In a toy's gearbox this intermediate gear turns freely on a fixed 1.5 mm steel pin and slows the drive by 3.33 and then by 4. Heights are from the box's datum plane: a boss ends at 12.75 mm and the lid starts at 17.9 mm. The driving pinion has 9 teeth of module 0.4, profile shift +0.35, lies 7.8 mm away and spans 12.55 to 15.0 mm; the driven wheel has 40 teeth, shift −0.35, lies 10 mm away and spans 15.05 to 17.45 mm, with a 6.8 mm hub below it. The driven wheel turns at 231 rpm and sees 45 mN m when blocked. The box is greased, and 200,000 gears are needed a year.

The ratios give 30 teeth for the wheel and 10 for the pinion, made as one acetal moulding that runs on the steel pin with a 1.6 mm bore.

- **Heights:** the wheel spans 12.9 to 14.7 mm, 0.35 mm below the driven wheel. The pinion goes on to 17.75 mm, so it covers the whole driven face, and the gear has 0.3 mm of end float.
- **Room:** the wheel's tip radius is 6.26 mm. On 10 mm centres that passes the neighbour's 6.8 mm hub by 0.34 mm.
- **Teeth:** a shift of +0.35 thickens the 10-tooth pinion's roots and cuts down undercut. The wheel has −0.35, so both centre distances stay standard.
- **Strength:** blocked, the pinion carries 45 / 8 = 5.6 N on 2.4 mm of face, about 20 MPa with a form factor of 0.3.
- **Gate:** it sits in a 0.5 mm recess in the wheel's face, so its stub does not stand out of that face.

The part in CadQuery (millimetres):

```python
"""Second gear."""

from math import acos, cos, degrees, pi, radians, sin, tan
import cadquery as cq

MODULE, SHIFT, TIP_CUT, BACKLASH = 0.4, 0.35, 0.1, 0.06  # the pinions' tips are cut back, so that they keep a land
STAGES = [(8, 26), (9, 30), (10, 40)]  # 43.3 to 1
LID_Z0 = 17.9
WHEEL_BANDS = [(11.05, 12.55), (12.9, 14.7), (15.05, 17.45)]
GEAR_FLOAT = 0.15
GEAR_RECESS, GEAR_RIM = 0.5, 1.2  # each wheel's face is recessed inside its rim, and the gate's stub stays in there
GEAR_BORE = 1.6
PIN_BOSS_D = 3.4


def polar(r, angle, at=(0, 0)):
    return (at[0] + r * cos(radians(angle)), at[1] + r * sin(radians(angle)))


def gear_outline(teeth, shift, z):
    """Involute teeth of 20 degrees, the first on +X."""
    pitch = MODULE * teeth / 2
    base, tip, root = pitch * cos(radians(20)), pitch + MODULE * (1 + shift - TIP_CUT * (shift > 0)), pitch - MODULE * (1.25 - shift)
    involute = lambda r: degrees(tan(acos(min(1, base / r))) - acos(min(1, base / r)))
    half = lambda r: degrees((MODULE * (pi / 2 + 2 * shift * tan(radians(20))) - BACKLASH / 2) / 2 / pitch) + involute(pitch) - involute(r)
    flank = (base, (2 * base + tip) / 3, tip)
    outline = cq.Workplane("XY", origin=(0, 0, z)).moveTo(*polar(root, -half(base)))
    for k in range(teeth):
        at = 360 * k / teeth
        rise, fall = ([polar(r, at + s * half(r)) for r in flank] for s in (-1, 1))
        if k:
            outline = outline.lineTo(*polar(root, at - half(base)))
        outline = (
            outline.lineTo(*rise[0])
            .threePointArc(rise[1], rise[2])
            .lineTo(*fall[2])
            .threePointArc(fall[1], fall[0])
            .lineTo(*polar(root, at + half(base)))
        )
    return outline.close()


SECOND_TOP = LID_Z0 - GEAR_FLOAT


def cluster(stage, top):
    """The wheel of one stage, and above it the pinion of the next."""
    (z0, z1), root = WHEEL_BANDS[stage], MODULE * (STAGES[stage][1] / 2 - 1.25 - SHIFT)
    wheel = gear_outline(STAGES[stage][1], -SHIFT, z0).extrude(z1 - z0)
    pinion = gear_outline(STAGES[stage + 1][0], SHIFT, z1).extrude(top - z1)
    recess = (
        cq.Workplane("XY", origin=(0, 0, z0))
        .circle(root - GEAR_RIM)
        .circle(PIN_BOSS_D / 2)
        .extrude(GEAR_RECESS)
    )
    return (
        wheel.union(pinion)
        .faces("<Z")
        .workplane(origin=(0, 0, z0))
        .cskHole(GEAR_BORE, GEAR_BORE + 2 * 0.2, 90)
        .cut(recess)
    )


result = cluster(1, SECOND_TOP)
```
